An upright ball screw lifts the tool of a robot. Its upper bearing sits in a head plate, and this part holds that plate 482 mm above the tower's foot block. Origin: screw axis, top of the block.

- Block: M6 screws come up from below at x -49 and -31, y ±28, and reach 17 mm in; Ø6 dowels stand 6 mm proud at x -40, y ±12.
- Head: M5 screws come down at x -29.5, y ±15, 13 mm in, with one Ø6 dowel between them at y 0.
- In front, nut and carriage run past at x -22 over the whole height.
- Behind, the cover's inside is at x -59 at the foot and x -37.5 at the head.

If the nut runs into its upper stop, it pushes the head up with 1,950 N on the screw axis. The screw turns at up to 67 revolutions a second, and the tower must not resonate there. 400 a year.

Resonance decides the shape. The room is deep at the foot and shallow at the head, and a cantilever wants its material at the foot, so the pillar tapers: 32 x 80 mm below, 11 x 44 mm on top. I estimate the first sway with screw and head at 85 Hz, above the screw's 67; this is still to be tested.

The front face is upright at x -24, 2 mm behind the moving parts. The back slopes with the cover and stays about 3 mm clear of it in the middle and 1 mm at the edges.

The upper stop's load bends the thin top most: 1,950 N x 29.5 mm over a section of 44 x 11 mm gives about 70 MPa, a quarter of 6061-T6's yield strength.

It is milled from flat bar, with the sloping back cut in tilted jaws. No casting or weld has to be straightened. Slip holes at the foot set the pillar's position. The single dowel at the top sets the head's distance, and the head is turned into line with the ball screw before its screws are tightened.

The model, in FreeCAD:

```python
"""Tower pillar. It tapers with the cover. With it, screw and head first sway at about 85 Hz; the screw turns at 67 a second at most."""

import math
import FreeCAD as App
import Part
from FreeCAD import Vector


def both_sides(*points):
    return [(x, side * y) for x, y in points for side in (-1, 1)]


def rectangle(x0, x1, width, z):
    y = width / 2
    return Part.makePolygon([Vector(x1, -y, z), Vector(x1, y, z), Vector(x0, y, z), Vector(x0, -y, z), Vector(x1, -y, z)])


PITCH = {3: 0.5, 4: 0.7, 5: 0.8, 6: 1.0, 8: 1.25, 10: 1.5}
PRESS = 0.02  # taken off a hole that a dowel, bush or ring is pressed into
DOWEL_D = 6
DOWEL_IN = 10
DOWEL_SLIP = 6.03
DOWEL_HOLE = 7.5
FORE_Z = 417
FORE_H = 67
FORE_TOP = FORE_Z + FORE_H
BLOCK_H = 32
PILLAR_X, PILLAR_FOOT, PILLAR_TOP = -24, (32, 80), (11, 44)  # its front face; depth and width at each end
PILLAR_SCREWS = both_sides((-49, 28), (-31, 28))
PILLAR_DOWELS = both_sides((-40, 12))
PILLAR_TAP = 19
HEAD_Z = 998
HEAD_TAP = 15
HEAD_PIN_X = PILLAR_X - PILLAR_TOP[0] / 2
HEAD_SCREWS = both_sides((HEAD_PIN_X, 15))
HEAD_DOWEL = (HEAD_PIN_X, 0)


def holes(shape, points, diameter, z0, z1):
    for x, y in points:
        shape = shape.cut(Part.makeCylinder(diameter / 2, abs(z1 - z0), Vector(x, y, min(z0, z1))))
    return shape


def tapped(shape, points, size, mouth, end):
    """Blind threads from mouth to end, drilled two pitches deeper."""
    shape = holes(shape, points, size, mouth, end)
    return holes(shape, points, core_d(size), end, end + math.copysign(2 * PITCH[size], end - mouth))


def core_d(size):
    return round(size - PITCH[size] + 0.01, 1)


PILLAR_Z = FORE_TOP + BLOCK_H
PILLAR_L = HEAD_Z - PILLAR_Z

part = Part.makeLoft([rectangle(PILLAR_X - depth, PILLAR_X, width, z) for (depth, width), z in ((PILLAR_FOOT, 0), (PILLAR_TOP, PILLAR_L))], True, True)
part = tapped(part, PILLAR_SCREWS, 6, 0, PILLAR_TAP)
part = holes(part, PILLAR_DOWELS, DOWEL_SLIP, 0, DOWEL_HOLE)
part = tapped(part, HEAD_SCREWS, 5, PILLAR_L, PILLAR_L - HEAD_TAP)
part = holes(part, [HEAD_DOWEL], DOWEL_D - PRESS, PILLAR_L, PILLAR_L - DOWEL_IN)

result = part
Part.show(result)
```
